- Lower half of a portable mains tester's case; carries boards and sockets.
- Datum: footprint centre, ground z=0, y rearward, mm.
- Lid: rim z=78; hinge y=90, z=78, pins Ø4×50; opens 100°. Its 5.7-deep channel holds Ø4 sponge, 4.5 outside a 211×147 R6 outline.
- Latches: 17.4 wide, x=±75.25, hooking at y=−84, z=67.
- Padlocks: Ø4.5, (±94.5,−87.5).
- Handle: Ø3 pins (±53.5,−87.5,59), fork gap 5.3, 100 N.
- Panel: 209.8×145.8, underside z=71.
- Control board: 202×138, underside z=57.4, M3 standoffs (0,±38).
- Mains board, z=14, Ø12 openings at (0,±38): screws (±30,−46), (±30,60).
- Brackets, z=14: screws (±95,±7).
- Rear (x,z): battery housing 52×36 (61.5,30.5), screws ±32,±12; fuse holder Ø12, flats 11 (−78,19).
- Left (y,z): test socket, Ø38 clearance, screws 38 square (−40,34); M20 gland (35,34).
- Right: earth socket Ø9.4 (−51,49).
- Front: M12 valve (0,55.5).
- Outdoors, −10 °C, 0.5 m falls.
- 2,000 yearly.

Mains parts sit in the left and rear walls, so the base must insulate. It is injection moulded in flame-retardant PP, parted at the rim, with 3.5 mm walls drafted 1.5°.

- **Seal:** a tongue 3 mm high leaves 5.7 − 3 = 2.7 mm for the 4 mm cord, a squeeze of 32%. The rims then touch.
- **Latches:** a skirt that ends 11 mm below the rim's face is bevelled to a 1.0 mm lip at each latch.
- **Control board:** two pillars taper from 11 to 8.5 mm and are cored from below to 2 mm walls, which avoids sinks. Their tops take melted-in M3 inserts. Four wall ribs support the board's edges and run on up to the panel.
- **Handle:** 5 mm lugs hang from the rim and taper to 4.6 mm at the pins. Each pin bears with 50/(3 × 4.6) = 3.6 MPa.
- **Lid stop:** bars behind the hinge meet the open lid.
- **Openings:** slides form the hinge bores and the two rear openings. The other wall holes and the handle's are drilled in a jig, which saves further slides.

The part in CadQuery (millimetres):

```python
"""Base."""

from math import radians, tan
import cadquery as cq

ROOM_L, ROOM_W, ROOM_R = 211, 147, 6
WALL, DRAFT, EDGE_R = 3.5, 1.5, 7
RIM_Z = 78
RIB_H = 1.5
FLOOR_Z = RIB_H + WALL
RIM_W = 10.5
SKIRT_T = 3
SKIRT_H = 11
SEAL_AT = 4.5
TONGUE_H = 3
FRONT_Y, SKIRT_Y = -94, -ROOM_W / 2 - RIM_W
RIB_X, GUARD_X, GUARD_T = (64.5, 92), (64.5, 86), 3.4
PADLOCK = (94.5, -87.5)
LUG_X = 53.5
LUG_T = 5
HANDLE_Y = -87.5
HANDLE_Z = 59
HINGE_Y = 90
KNUCKLE_R = 5.5
BASE_KNUCKLES = [(47.5, 59), (69, 77), (87, 98.5)]
LID_KNUCKLES = [(a[1] + 0.3, b[0] - 0.3) for a, b in zip(BASE_KNUCKLES, BASE_KNUCKLES[1:])]
HINGE_X = sum(BASE_KNUCKLES[1]) / 2
LATCH_X = sum(GUARD_X) / 2
LATCH_W = 17.4
HINGE_PIN = (4, 50, 15, 25)
HANDLE_PIN = (3, 16, -2.2, 2.2)
LIP_T = 1.2
SEAL_GAP = 0.8
SIDES = (-1, 1)
PANEL_Z, PANEL_T = 74, 3
PANEL_SCREW_X = 95
SCREW_HOLE = 3.4
SPACER_H = 12
BOARD_T = 1.6
CONTROL_TOP = PANEL_Z - PANEL_T - SPACER_H
CONTROL_Z = CONTROL_TOP - BOARD_T
PILLARS, PILLAR_W, PILLAR_TIP, PILLAR_T = [(0, s * 38) for s in SIDES], 11, 8.5, 2  # hold the board and carry the panel beside the display
WALL_RIBS = [(-35.5, -1), (35.5, -1), (-35.5, 1), (18, 1)]  # x and side
BOSS_Z, BOSS_D, PILOT = 14, 6.5, 2.3
FUSE_D = 12
FUSE_FLATS = 11
MAINS_SCREWS = [(a * 30, y) for a in SIDES for y in (-46, 60)]
BOX_SIZE = (52, 36)
BOX_FLANGE = (75, 44)
BOX_SCREWS = [(a * 32, b * 12) for a in SIDES for b in SIDES]
BRACKET_HOLES = [(0, -7), (0, 7)]
INSERT_BOSS = 8.5
INSERT_HOLE = (1.92, 2.02)
SOCKET_SCREWS = [(a * 19, b * 19) for a in SIDES for b in SIDES]
EARTH_NECK = (9.4, WALL + SEAL_GAP)


def on_wall(turn, across, z):
    """A place on the drafted outside of the base, z outward; turn is 0 at the front, 90 right, -90 left, 180 at the rear."""
    out = (ROOM_L if turn % 180 else ROOM_W) / 2 + WALL - (RIM_Z - z) * tan(radians(DRAFT))
    return (
        cq.Location((0, 0, 0), (0, 0, 1), turn)
        * cq.Location((across, -out, z))
        * cq.Location((0, 0, 0), (1, 0, 0), 90 + DRAFT)
    )


VALVE, EARTH = on_wall(0, 0, 55.5), on_wall(90, -51, 49)
SOCKET, GLAND = on_wall(-90, 40, 34), on_wall(-90, -35, 34)
BATTERY, FUSE = on_wall(180, -61.5, 30.5), on_wall(180, 78, 19)  # cells and fuse are changed from outside
WALL_HOLES = [(VALVE, 12.2), (EARTH, EARTH_NECK[0] - 0.1), (GLAND, 20.3), (SOCKET, 38),  # gland hole M20
              *[(SOCKET * cq.Location((x, y, 0)), SCREW_HOLE) for x, y in SOCKET_SCREWS],
              *[(BATTERY * cq.Location((x, y, 0)), SCREW_HOLE) for x, y in BOX_SCREWS]]


def rounded_rect(length, width, r):
    return cq.Sketch().rect(length, width).vertices().fillet(r)


def rim_outline(out, z=0):
    outline = rounded_rect(ROOM_L + 2 * out, ROOM_W + 2 * out, ROOM_R + out)
    return cq.Workplane("XY", origin=(0, 0, z)).placeSketch(outline)


def rim_ring(outer, inner, z, height, taper):
    """A ring along the rim that gets thinner from z on, by the taper on both sides."""
    grow = abs(height) * tan(radians(taper))
    hole = rim_outline(inner + grow, z + height).extrude(-height, taper=taper)
    return rim_outline(outer, z).extrude(height, taper=taper).cut(hole)


def mirrored(xs, *rest):
    return [(s * x, *rest) for x in xs for s in SIDES]


def pin_hole(d, length, center):
    return cq.Workplane("YZ", origin=center).circle(d / 2).extrude(length / 2, both=True)


def cones(points, r1, r2, height):
    """Cones standing on these points."""
    cone = cq.Solid.makeCone(r1, r2, height)
    return cq.Workplane("XY").pushPoints(points).eachpoint(lambda loc: cone.moved(loc))


def tub(out, depth, edge):
    return rim_outline(out).extrude(depth, taper=DRAFT).faces(">Z").edges().fillet(edge)


def case_half(depth, rim_h, guard_h):
    """What base and lid share, standing on the rim: shell, rim, ribs, latch guards and padlock ears."""
    span = ROOM_W + 2 * WALL + 4
    rib = (
        cq.Workplane("XY")
        .rect(4.4, span)
        .workplane(offset=depth + RIB_H)
        .rect(2.8, span - 2 * depth * tan(radians(DRAFT)))
        .loft(ruled=True)
        .faces(">Z").edges("|X").fillet(EDGE_R + RIB_H)
    )
    half = tub(WALL, depth, EDGE_R).union(rim_outline(RIM_W).extrude(rim_h, taper=1))
    for x, y in mirrored(RIB_X, 0):
        half = half.union(rib.translate((x, y, 0)))
    guards = (
        cq.Workplane("XY")
        .pushPoints(mirrored(GUARD_X, FRONT_Y + 10))
        .placeSketch(rounded_rect(GUARD_T, 20, 1))
        .extrude(guard_h, taper=0.6)
    )
    ear_outline = (
        cq.Sketch()
        .polygon([(GUARD_X[1], -80), (GUARD_X[1], FRONT_Y + 0.5), (100, FRONT_Y + 0.5), (114.5, -73), (106, -73), (GUARD_X[1], -80)])
        .vertices(cq.selectors.NearestToPointSelector((100, FRONT_Y + 0.5, 0)))
        .fillet(6)
    )
    ear = cq.Workplane("XY").placeSketch(ear_outline).extrude(4, taper=2)
    return (
        half.union(guards)
        .union(ear)
        .union(ear.mirror("YZ"))
        .cut(cones(mirrored(PADLOCK[:1], PADLOCK[1]), 2.25, 2.4, 4))
        .union(cones([(0, 0, depth)], 4, 3.5, RIB_H))  # sprue pad
        .cut(tub(0, depth - WALL, EDGE_R - WALL))
    )


def knuckles(spans, *web):
    """Hinge knuckles on the x axis, each with that web."""
    row = (
        cq.Workplane("YZ").circle(KNUCKLE_R).extrude(ROOM_L / 2, both=True)
        .union(cq.Workplane("YZ").polyline(web).close().extrude(ROOM_L / 2, both=True))
    )
    slices = cq.Workplane("XY")
    for x0, x1 in spans:
        slices = slices.pushPoints(mirrored([(x0 + x1) / 2], 0)).rect(x1 - x0, 40)
    return row.intersect(slices.extrude(14, both=True, taper=1))


REACH = 60
OPENING_GROWTH = REACH * tan(radians(1))


def rear_plane(place):
    """Outside the rear wall, looking in; openings drafted along y start here."""
    x, y, z = place.toTuple()[0]
    return cq.Workplane("XZ", origin=(x, y + REACH - WALL - 1, z))


battery_opening = (
    rear_plane(BATTERY)
    .placeSketch(rounded_rect(*[size + 0.5 + 2 * OPENING_GROWTH for size in BOX_SIZE], 2 + OPENING_GROWTH))
    .extrude(REACH, taper=1)
)
fuse_opening = (
    rear_plane(FUSE).circle((FUSE_D + 0.3) / 2 + OPENING_GROWTH).extrude(REACH, taper=1)
    .intersect(rear_plane(FUSE).rect(2 * FUSE_D, FUSE_FLATS + 0.3 + 2 * OPENING_GROWTH).extrude(REACH, taper=1))
)

base = case_half(RIM_Z - RIB_H, WALL, 27).mirror("XY", (0, 0, RIM_Z / 2))

# skirt that the latches hook under
skirt = rim_ring(RIM_W - WALL * tan(radians(1)), RIM_W - SKIRT_T, RIM_Z - WALL, WALL - SKIRT_H, 1)
skirt = skirt.cut(cq.Workplane(cq.Plane(VALVE)).circle(15.5).extrude(12))
for s in SIDES:  # bevelled to a lip for each latch
    bevel = (
        cq.Workplane("YZ", origin=(s * LATCH_X, SKIRT_Y + LIP_T, RIM_Z - SKIRT_H))
        .polyline([(0, 0), (SKIRT_T, 0), (SKIRT_T, 1.5 * SKIRT_T)])
        .close()
        .extrude(LATCH_W / 2 - 0.3, both=True)
    )
    skirt = skirt.cut(bevel)
base = base.union(skirt)

# sealing tongue
base = base.union(rim_ring(SEAL_AT + 1.2, SEAL_AT - 1.2, RIM_Z, TONGUE_H, 5))

lug = (
    cq.Workplane("XY", origin=(LUG_X, FRONT_Y + 10, RIM_Z))
    .rect(LUG_T, 18)
    .extrude(-27, taper=0.6)
    .faces("<Z").edges("<Y").fillet(5)
)
base = base.union(lug).union(lug.mirror("YZ"))

hinge = (0, HINGE_Y, RIM_Z)
base = base.union(knuckles(BASE_KNUCKLES, (0, 0), (-9, 0), (-9, -4.5), (0, -4.5)).translate(hinge))
gussets = knuckles(
    [(sum(span) / 2 - 1.4, sum(span) / 2 + 1.4) for span in BASE_KNUCKLES],
    (0, 0), (-14.5, 0), (-14.5, -14), (-8, -14), (0, -5),
)
base = base.union(gussets.translate(hinge))

# bars that stop the open lid
BAR_H = 6
bars = (
    cq.Workplane("XY", origin=(0, 0, RIM_Z))
    .pushPoints(mirrored([HINGE_X], HINGE_Y + 7))
    .rect(36, 7)
    .extrude(-BAR_H, taper=1)
)
bar_growth = 2 * BAR_H * tan(radians(1))
for x0, x1 in LID_KNUCKLES:
    bars = bars.cut(
        cq.Workplane("XY", origin=(0, 0, RIM_Z - BAR_H))
        .pushPoints(mirrored([(x0 + x1) / 2], HINGE_Y))
        .rect(x1 - x0 + 1.6 + bar_growth, 2 * KNUCKLE_R + 1 + bar_growth)
        .extrude(BAR_H, taper=1)
    )
base = base.union(bars)

# two sunk fields in the right wall
fields = (
    cq.Workplane(cq.Plane(on_wall(90, 0, 42.5)))
    .pushPoints(mirrored([34], -25))
    .placeSketch(cq.Sketch().trapezoid(62, 50, 89).vertices().fillet(2))
    .extrude(-0.8)
)
base = base.cut(fields)

# the ribs stop short of the battery drawer's flange
base = base.cut(
    cq.Workplane(cq.Plane(BATTERY))
    .center(0, -5)
    .box(BOX_FLANGE[0], BOX_FLANGE[1] + 12, 5, centered=(True, True, False))
)
base = base.cut(battery_opening).cut(fuse_opening)

# ribs under the control board
base = base.union(
    cq.Workplane("XY", origin=(0, 0, FLOOR_Z - 0.5))
    .pushPoints([(x, s * 69.8) for x, s in WALL_RIBS])
    .rect(2.8, 8)
    .extrude(CONTROL_Z - FLOOR_Z + 0.5, taper=0.55)
)
# and on up to the panel's edge
base = base.union(
    cq.Workplane("XY", origin=(0, 0, CONTROL_Z - 0.5))
    .pushPoints([(x, s * 71.9) for x, s in WALL_RIBS])
    .rect(1.7, 4.6)
    .extrude(BOARD_T + SPACER_H + 0.5, taper=0.55)
)

# pillars, cored from below: a standoff screws the control board to each
base = (
    base.union(cones([(x, y, FLOOR_Z) for x, y in PILLARS], PILLAR_W / 2, PILLAR_TIP / 2, CONTROL_Z - FLOOR_Z))
    .cut(cones([(x, y, CONTROL_Z - INSERT_BOSS) for x, y in PILLARS], *INSERT_HOLE, INSERT_BOSS))
    .cut(cones(PILLARS, PILLAR_W / 2 - PILLAR_T, PILLAR_TIP / 2 - PILLAR_T, CONTROL_Z - INSERT_BOSS - PILLAR_T))
)
# a foot under each
base = base.union(
    cq.Workplane("XY")
    .pushPoints(PILLARS)
    .circle(PILLAR_W / 2 + 1)
    .circle(PILLAR_W / 2 - 1)
    .extrude(RIB_H)
)

bosses = [*MAINS_SCREWS, *[(s * PANEL_SCREW_X, y) for s in SIDES for _, y in BRACKET_HOLES]]
base = base.union(cones([(x, y, FLOOR_Z) for x, y in bosses], BOSS_D / 2, BOSS_D / 2 - 0.15, BOSS_Z - FLOOR_Z))
base = base.cut(
    cq.Workplane("XY", origin=(0, 0, FLOOR_Z)).pushPoints(bosses).circle(PILOT / 2).extrude(BOSS_Z - FLOOR_Z)
)

base = base.cut(pin_hole(HINGE_PIN[0], ROOM_L, hinge))
for place, d in WALL_HOLES:
    base = base.cut(cq.Workplane(cq.Plane(place)).circle(d / 2).extrude(WALL + 0.5, both=True))
for center in mirrored([LUG_X], HANDLE_Y, HANDLE_Z):
    base = base.cut(pin_hole(HANDLE_PIN[0], LUG_T + 1, center))

result = base
```
